When an indoor bus plug is pushed onto its duct, two of these, one on each guide flange, must earth its box and centre it before any live contact is made. The flanges are of painted steel; their inner faces stand 126 mm apart and reach 90 mm below the box's underside, with 3.2 mm holes 13 and 22 mm below it, and the duct's earthed casing, 120 mm wide, slides in between them from below. Each contact must touch the casing while the box is still at least 70 mm from home, since live fingers meet their bars at 22 mm, must let the plug come off again, and must carry fault current until the fuses clear; 6,000 are needed a year.

The gap to bridge is 3 mm a side, and the contact must both press and conduct, so it is a bowed strip of tinned phosphor bronze, 0.8 × 25 mm, a section of 20 mm². It is pierced, cut off and given its three bends on the multi-slide, from strip 25 mm wide.

The crown stands 4.3 mm off the flange, 1.3 mm more than the gap, and lies 72 mm down, so it touches 50 mm before the live fingers do. Below the crown a 20 mm ramp leads the casing in; above it a 46 mm limb slopes gently, so the plug slides off as well.

Two rivets at the top keep the strip from turning. The flange must be masked from paint where the strip lies flat on it, 25 × 18 mm, or the rivets alone are left to earth the box. The lower end only rests on the flange's edge, 18 mm below the crown, and can slide as the bow flattens. Taken as a beam resting at both ends, it presses with 3 × 110,000 × 1.07 × 64 × 1.3/(46² × 18²) = 43 N; the riveted end adds some, to be tested.

An end that stopped on the flange's face would meet the oncoming casing as a 0.8 mm step. The gap lets the box sit 3 mm off centre, and beyond 2.2 mm the casing would butt on that step and could crumple the strip. So the ramp runs on past the flange's edge, to 92 mm down, and turns outward under it with the third bend, whose round face leads the casing in.

The third bend reaches 2.4 mm below the flange, so a plug set down on its flanges stands on the two strips. Its 12.3 kg puts 60 N on each. With the bow's rise of 3.5 mm, that pushes the crown out by 60 × (3.5/46 + 3.5/18)/(43/1.3) = 0.5 mm, which springs back; a drop could bend the strips for good.

CAD program (CadQuery, mm):

```python
"""Housing contact. One on each flange: they centre a casing 120 wide, and earth the box long before a finger meets its bar."""

import math

import cadquery as cq

LEAF = 0.8
EARTH_RIVETS, EARTH_W = (-13, -22), 25


def bent(t, *points, radius=None):
    """Section of a bent sheet from the corners of its middle line; radius is the middle line's, 1.5 t unless given."""
    radius = radius or 1.5 * t
    middle = [cq.Vector(*p) for p in points]
    runs = [(b - a).normalized() for a, b in zip(middle, middle[1:])]
    normals = [cq.Vector(-d.y, d.x) for d in runs]

    # centre, signed radius and the normals before, halfway and after each bend
    bends = []
    for p, m, n in zip(middle[1:-1], normals, normals[1:]):
        r = math.copysign(radius, m.cross(n).z)
        bends.append((p + (m + n) * (r / (1 + m.dot(n))), r, m, (m + n).normalized(), n))

    first, last = normals[0] * (t / 2), normals[-1] * (t / 2)
    start, end = middle[0], middle[-1]

    section = cq.Workplane("XZ").moveTo((start + first).x, (start + first).y)
    for centre, r, m, half, n in bends:
        k = t / 2 - r
        a = centre + m * k
        section = section.lineTo(a.x, a.y).threePointArc(centre + half * k, centre + n * k)
    section = section.lineTo((end + last).x, (end + last).y).lineTo((end - last).x, (end - last).y)
    for centre, r, m, half, n in reversed(bends):
        k = -t / 2 - r
        a = centre + n * k
        section = section.lineTo(a.x, a.y).threePointArc(centre + half * k, centre + m * k)
    return section.lineTo((start - first).x, (start - first).y).close()


# the ramp rests on the flange's edge, 90 down, and turns outward under it, so that the casing meets no step
contact = bent(
    LEAF, (LEAF / 2, -8), (LEAF / 2, -26), (3.9, -72), (0.05, -92), (-3, -92), radius=2.5 * LEAF
).extrude(EARTH_W / 2, both=True)
rivets = (
    cq.Workplane("YZ")
    .pushPoints([(0, z) for z in EARTH_RIVETS])
    .circle(1.6)
    .extrude(10, both=True)
)

result = contact.cut(rivets)
```
